At the front of each track frame, a sprung idler wheel slides fore and aft to keep the track tight. A level guide above the wheel's axis, and another below it, carry the slide. Design the guide.

Datum: the idler's axis in its normal place, at the track's middle.
- Side plates: inner faces 110 mm to each side, starting 133 ahead of the axis.
- The wheel: 460 mm across a rim 40 wide, and 410 across shoulders 88 wide. It moves 50 forward and 80 back.
- Sliding shoes: 160 long, 93 to 108 out from the middle, with faces 79 above and below the axis.
- A 150 mm spring lies behind the wheel on the same centreline.
- The frame's closed box starts 437 behind the axis.
- The wheel and its slide go in from the front as one unit.
- Load: 13 kN up or down on each shoe, in mud and grit.

Eight are needed a year.

The shoes need a level track beside each side plate, while the wheel has to pass through the middle. That makes a U of 15 mm S355, laser-cut, 220 mm wide and 550 long, open to the front so that the idler unit slides in.

The slot is 100 mm wide, 6 mm clear of each shoulder. It ends 310 behind the axis. At the guide's inner face, 80 from the axis, the rim reaches √(230² − 80²) + 80 = 296 mm at full recoil, which leaves 14.

The face at 80 mm gives the shoe 1 mm of play, and the spring 5.

Each leg is 60 mm wide and welded along its side plate. The shoe bears only about 10 mm from that weld, so 13 kN bends a 160 mm length to about 21 MPa. Behind the slot, 127 mm of solid plate ties the two side plates together.

The shoe runs 2 mm from the side plate, so a fillet of more than 2 mm in that corner would hold it off the guide. The front 300 mm of both long edges therefore has a 6 mm bevel at 45° on the inner face, to be welded full and ground flush. The bevel ends 187 mm behind the axis, and the shoe reaches 80 + 80 = 160 at full recoil. The upper guide is the same part turned over, so that its bevels face the axis too. The outer face takes a 4 mm fillet.

The part in build123d (millimetres):

```python
"""Idler guide. It ties the side plates, and its legs stiffen them and carry the idler's shoes.

It is drawn flat: x runs back from the idler's axis, and y across from the track's middle.
z = 0 is the plate's inner face, not the axis; in place, the guides' inner faces lie 80 above and below the axis, and the upper guide is turned over.
"""

import math
from build123d import *

LINK_PITCH = 72.5
TRACK_LINKS = 76
SPROCKET_TEETH = 21
WHEEL_BASE = (TRACK_LINKS - SPROCKET_TEETH) * LINK_PITCH / 2
FRAME_HALF = 110
RIB_T = 15
ROOF_X = (-560, 560)
IDLER_GUIDE_AHEAD, IDLER_WAY = 113, (310, 100)  # the guides' reach before the idler's axis; the slot's end and width
GUIDE_BEVEL = (300, 6)  # its length from the front, and its depth at 45 degrees; the weld in it is ground flush, for the shoe to pass


def rounded_path(points, radii, closed=False):
    """Lines through the points, with an arc of its radius at each corner."""
    points, marks, edges = [Vector(*p) for p in points], [], []
    for k, (p, r) in enumerate(zip(points, radii)):
        if not r or not closed and k in (0, len(points) - 1):
            marks.append([p])
            continue
        a, b = (points[k - 1] - p).normalized(), (points[(k + 1) % len(points)] - p).normalized()
        half = math.acos(a.dot(b)) / 2
        marks.append([p + a * (r / math.tan(half)), p + (a + b).normalized() * (r / math.sin(half) - r), p + b * (r / math.tan(half))])
    for k, mark in enumerate(marks):
        if len(mark) == 3:
            edges.append(Edge.make_three_point_arc(*mark))
        if closed or k < len(marks) - 1:
            edges.append(Edge.make_line(mark[-1], marks[(k + 1) % len(marks)][0]))
    return Wire(edges)


def face_up(edges):
    face = Face(Wire(edges))
    return face if face.normal_at().Z > 0 else -face


def outline(corners):
    """A face with corners (x, y), or (x, y, fillet radius)."""
    return face_up(rounded_path([c[:2] for c in corners], [c[2] if len(c) > 2 else 0 for c in corners], closed=True).edges())


(end, wide), rear = IDLER_WAY, ROOF_X[0] + WHEEL_BASE / 2
with BuildPart() as part:
    half = [(rear, FRAME_HALF), (-IDLER_GUIDE_AHEAD, FRAME_HALF), (-IDLER_GUIDE_AHEAD, wide / 2, 20), (end, wide / 2, 30)]
    extrude(outline(half + [(c[0], -c[1], *c[2:]) for c in half[::-1]]), RIB_T)
    length, deep = GUIDE_BEVEL
    for side in (-1, 1):
        bevel = outline([(side * FRAME_HALF, 0), (side * FRAME_HALF, deep), (side * (FRAME_HALF - deep), 0)])
        extrude(Plane.YZ.offset(-IDLER_GUIDE_AHEAD) * bevel, length, mode=Mode.SUBTRACT)

result = part.part
```
